- Joins a positioner's turning housing to its pan bearings, and carries the worm's carrier.
- Datum: the pan axis, and the housing floor's top face (Z = 0).
- Floor: 5.2 mm thick at the screws, with a 64 mm bore that must be sealed; four M5 screws come from below at X, Y = ±27.5.
- Two taper bearing cups, 55 x 13 mm, their backs facing each other at Z = 14.5 and 22.5.
- Shaft seal, 55 mm outside, from Z = -9.9 to -2.9.
- Carrier: flat underside at Z = 31, from X = -75 to -29.5 and Y = ±38, but open from X = -61 inward over Y = ±28, where the sleeve may rise into it; M5 screws at X = -68, Y = ±11 and ±31.
- Room: a fixed pedestal 12 mm below the datum; a gear 79.5 mm across from Z = 42.5 up.
- Loads: 200 N sideways at Z = 253; 700 N of worm thrust along Y at Z = 48.5.
- 2,000 a year, outdoors.

The shape joins a sleeve, four legs and a side deck, which at 2,000 a year suits a die casting in A380 better than milling from solid.

One bore of 54.97 mm runs right through. It takes both cups and the seal, so they are in line from a single set-up. The cups push toward each other, and two circlips in grooves between them take that thrust.

The push gives 200 x 0.253 = 51 N m on the floor. Shared by screws 55 mm apart, that is 51 / (2 x 0.055) = 460 N each. The legs are tied to the sleeve by webs that taper from 7 mm at the deck to 5.3 mm at the foot.

Below the seat, the sleeve is a pilot for the 64 mm bore, with an O-ring groove 61 mm at its root. That squeezes a 2 mm ring to 1.5.

The deck is 4 mm thick, with ribs under it and bosses 8.5 mm deeper, so the carrier's threads run through 12.5 mm.

CAD program (FreeCAD, mm):

```python
"""Pan frame. Z runs from the pedestal's underside: the brief's datum, the housing floor's top face, lies at Z = 107 here."""

import math
import FreeCAD as App
import Part
from FreeCAD import Vector

UP, DOWN = 1, -1
STOCK = 0.5  # left on the machined faces of die castings
PITCH = {3: 0.5, 4: 0.7, 5: 0.8, 10: 1, 20: 1.5, 25: 1.5}
FRAME_SEAT, FRAME_PILOT, FRAME_SCREW = 107, 64, 27.5  # the pan frame on the housing's floor
FRAME_SCREWS = [(x * FRAME_SCREW, y * FRAME_SCREW) for x in (-1, 1) for y in (-1, 1)]
CENTRES = 47
WHEEL_ENDS = (-9, 7)
CARRIER_L = 76
CARRIER_H = 35
CARRIER_BACK = 28
SPINE = 21
CARRIER_SCREWS = (-31, -11, 11, 31)
SLIDE = 0.03
CUP_D = 55
CONE_W = 17
CUP_SEAT = CUP_D - SLIDE  # N7
CONE_Z = 104.5
CUP_GAP = 8
CLIP_D, CLIP_T, CLIP_GROOVE = 58, 2, 2.15  # DIN 472
CUP_Z = (CONE_Z + CONE_W, CONE_Z + CONE_W + CUP_GAP)
PAN_WHEEL = CUP_Z[1] + CONE_W - WHEEL_ENDS[0]
DECK_Z = PAN_WHEEL - CARRIER_H / 2
FRAME_D, FRAME_ENDS, DECK_T, DECK_RIB = 67, (96.5, 143), 4, 9
FRAME_RING = (104.5, 2.6, 61)  # O-ring groove: height, width, root


def slope(depth, angle):
    return depth * math.tan(math.radians(angle))


def core_drill(d):
    return d - PITCH[d]


def rounded(corners, z):
    """A wire at height z through square corners (x, y, radius)."""
    points = [Vector(x, y, z) for x, y, r in corners]
    bends = []
    for i, corner in enumerate(points):
        r = corners[i][2]
        a = (points[i - 1] - corner).normalize()
        b = (points[(i + 1) % len(points)] - corner).normalize()
        bends.append((corner + a * r, corner + (a + b) * (r * (1 - math.sqrt(0.5))), corner + b * r))
    edges = []
    for i, (start, middle, end) in enumerate(bends):
        edges.append(Part.LineSegment(bends[i - 1][2], start).toShape())
        if corners[i][2]:
            edges.append(Part.Arc(start, middle, end).toShape())
    return Part.Wire(edges)


def drafted(corners, z, height, draft):
    """A drafted block that hangs from z; corners (x, y, radius) run from the low one counterclockwise."""
    s = slope(height, draft)
    inward = ((s, s), (-s, s), (-s, -s), (s, -s))
    tip = [(x + dx, y + dy, r - s if r else 0) for (x, y, r), (dx, dy) in zip(corners, inward)]
    return Part.makeLoft([rounded(corners, z), rounded(tip, z - height)], True, True)


def post(z, way, points, d, height, draft):
    """Drafted bosses that stand on height z and are d across at their tips."""
    return [Part.makeCone(d / 2 + slope(height, draft), d / 2, height, Vector(x, y, z), Vector(0, 0, way)) for x, y in points]


def turned(section):
    """A round piece from its half section (r, z)."""
    points = [Vector(r, 0, z) for r, z in section]
    face = Part.Face(Part.makePolygon(points + points[:1]))
    return face.revolve(Vector(0, 0, 0), Vector(0, 0, 1), 360)


def tapped(z, way, points, d, depth=None, through=0):
    """Threads at their major diameter that run from height z: blind ones end in a drilled length with its point."""
    if through:
        section = [(0, 0), (d / 2, 0), (d / 2, through), (0, through)]
    else:
        r, end = core_drill(d) / 2, depth + 2 * PITCH[d]
        section = [(0, 0), (d / 2, 0), (d / 2, depth), (r, depth), (r, end), (0, end + slope(r, 20))]
    hole = turned([(r, z + way * t) for r, t in section])
    return [hole.translated(Vector(x, y, 0)) for x, y in points]


DECK_SCREWS = [(-CENTRES - SPINE, v) for v in CARRIER_SCREWS]
THREAD_DEPTH = {"cover": 11, "boss": 9, "cap": 7.5, "roof": 10, "frame": 11}


def frame_casting():
    deck, foot, middle = DECK_Z + STOCK, FRAME_SEAT - STOCK, sum(CUP_Z) / 2
    back, half = -CENTRES - CARRIER_BACK, CARRIER_L / 2
    solids = post(deck, DOWN, [(0, 0)], FRAME_D - 1.2, deck - FRAME_ENDS[0], 0.8)
    solids += post(deck, UP, [(0, 0)], FRAME_D - 3, FRAME_ENDS[1] - deck, 3)
    solids += post(deck, DOWN, FRAME_SCREWS, 10, deck - foot, 1.5)
    reach = math.hypot(FRAME_SCREW, FRAME_SCREW)
    rib = drafted([(-reach, -3.5, 0), (reach, -3.5, 0), (reach, 3.5, 0), (-reach, 3.5, 0)], deck, deck - foot, 1.5)
    for angle in (45, 135):
        solids.append(rib.rotated(Vector(0, 0, 0), Vector(0, 0, 1), angle))
    solids.append(drafted([(back, -half, 5), (-22, -half, 8), (-22, half, 8), (back, half, 5)], deck, DECK_T + STOCK, 3))
    solids += post(deck - DECK_T, DOWN, DECK_SCREWS, 10, DECK_RIB, 3)
    for x, y in DECK_SCREWS:
        section = [(y - 2, deck - DECK_T), (y - 1.4, deck - DECK_RIB - 3), (y + 1.4, deck - DECK_RIB - 3), (y + 2, deck - DECK_T)]
        points = [Vector(x, v, z) for v, z in section]
        solids.append(Part.Face(Part.makePolygon(points + points[:1])).extrude(Vector(-x - 28, 0, 0)))
    x, low, high = DECK_SCREWS[0][0], CARRIER_SCREWS[0], CARRIER_SCREWS[-1]
    solids.append(drafted([(x - 2, low, 0), (x + 2, low, 0), (x + 2, high, 0), (x - 2, high, 0)], deck - DECK_T, DECK_RIB - 2, 4))
    casting = solids[0].multiFuse(solids[1:]).removeSplitter()

    for end in FRAME_ENDS:
        casting = casting.cut(post(end, UP if end < middle else DOWN, [(0, 0)], CUP_D - 2.8, abs(middle - end), 2))
    casting = casting.cut(post(deck, DOWN, FRAME_SCREWS, 5, deck - foot - 15.5, 2.3))
    casting = casting.cut(post(foot, UP, FRAME_SCREWS, 3, 10, 3))
    casting = casting.cut(post(deck, DOWN, DECK_SCREWS, 3, 9, 3))
    return casting.removeSplitter()


frame = frame_casting()
facing = Part.makeBox(200, 200, 1, Vector(-100, -100, DECK_Z))
frame = frame.cut(facing.cut(Part.makeCylinder(FRAME_D / 2 + 0.5, 1, Vector(0, 0, DECK_Z))))
r, (z, w, root), low, high = FRAME_PILOT / 2 - SLIDE, FRAME_RING, *FRAME_ENDS
frame = frame.cut(turned([(r - 0.6, low), (50, low), (50, FRAME_SEAT), (r, FRAME_SEAT), (r, z + w / 2), (root / 2, z + w / 2), (root / 2, z - w / 2), (r, z - w / 2), (r, low + 0.6)]))
frame = frame.cut(turned([(0, low), (CUP_SEAT / 2 + 0.6, low), (CUP_SEAT / 2, low + 0.6), (CUP_SEAT / 2, high - 0.6), (CUP_SEAT / 2 + 0.6, high), (0, high)]))
for groove in (CUP_Z[0] + CLIP_T - CLIP_GROOVE, CUP_Z[1] - CLIP_T):
    frame = frame.cut(Part.makeCylinder(CLIP_D / 2, CLIP_GROOVE, Vector(0, 0, groove)))
frame = frame.cut(tapped(FRAME_SEAT, UP, FRAME_SCREWS, 5, THREAD_DEPTH["frame"]))
frame = frame.cut(tapped(DECK_Z, DOWN, DECK_SCREWS, 5, through=DECK_T + DECK_RIB))

result = frame.removeSplitter()
Part.show(result)
```
